Two parallel aluminium profiles, each 40 mm high, form a beam, one above the other with an 8.5 mm gap. Between its end supports the beam needs a tie across the gap at two places, so that both profiles bend together. Design that tie for the rear face.

Take the middle of the gap as zero. The nearest T-slots run at 14.25 above and below. Each takes M4 nuts and is 4.8 mm deep. A filler block in the gap, 40 mm long and flush with the rear face, has two M4 threads at ±7 along the beam, good for 8 mm of screw. Two further slots, at 34.25 above and below, must stay free; a switch flag passes over the lower one. Stay within 15 mm of the rear face. 600 a year; we stock M4 × 12 and M4 × 16 screws.

A flat plate does this: it only has to stop the profiles sliding along each other. Six M4 screws clamp it, two in each slot and two in the filler block, all at ±7 mm, so the holes form three plain rows.

The stocked screws settle the thickness. Through 8 mm, an M4 × 12 ends 4 mm behind the face, deep in its nut but short of the slot's 4.8 mm floor. An M4 × 16 enters the filler by 8 mm.

The outline is 40 mm long, as long as the filler, and 43.5 mm high, which leaves 7.5 mm from the outer screws to the edge and keeps the outer slots open. Corners have a 3 mm radius. The holes are plain 4.5 mm clearance, so the beam can be squared before the screws are tightened. I mill it from 6061-T6 plate and anodise it black.

CAD program (build123d, mm):

```python
"""Splice plate."""

from build123d import *

PLATE_T = 8
CLEAR = {3: 3.4, 4: 4.5, 5: 5.5}
PROFILE_W = 40
SLOT_X = 10
END_PLATE_R = 3
BEAM_Z = 97.5
SPACER_L = 40
SPACER_T = 8.5
BEAM_HOLES, BEAM_EDGE = 14, 7.5
GUIDE_Z = BEAM_Z + PROFILE_W + SPACER_T
SPACER_Z = (BEAM_Z + GUIDE_Z) / 2
BEAM_ROWS = [z + side * SLOT_X for z in (BEAM_Z, GUIDE_Z) for side in (-1, 1)]


def beam_holes(rows):
    return [(side * BEAM_HOLES / 2, z) for z in rows for side in (-1, 1)]


with BuildPart() as plate:
    with BuildSketch():
        RectangleRounded(SPACER_L, BEAM_ROWS[2] - BEAM_ROWS[1] + 2 * BEAM_EDGE, END_PLATE_R)
        with Locations(*[(x, z - SPACER_Z) for x, z in beam_holes([*BEAM_ROWS[1:3], SPACER_Z])]):
            Circle(CLEAR[4] / 2, mode=Mode.SUBTRACT)
    extrude(amount=PLATE_T)

result = plate.part
```
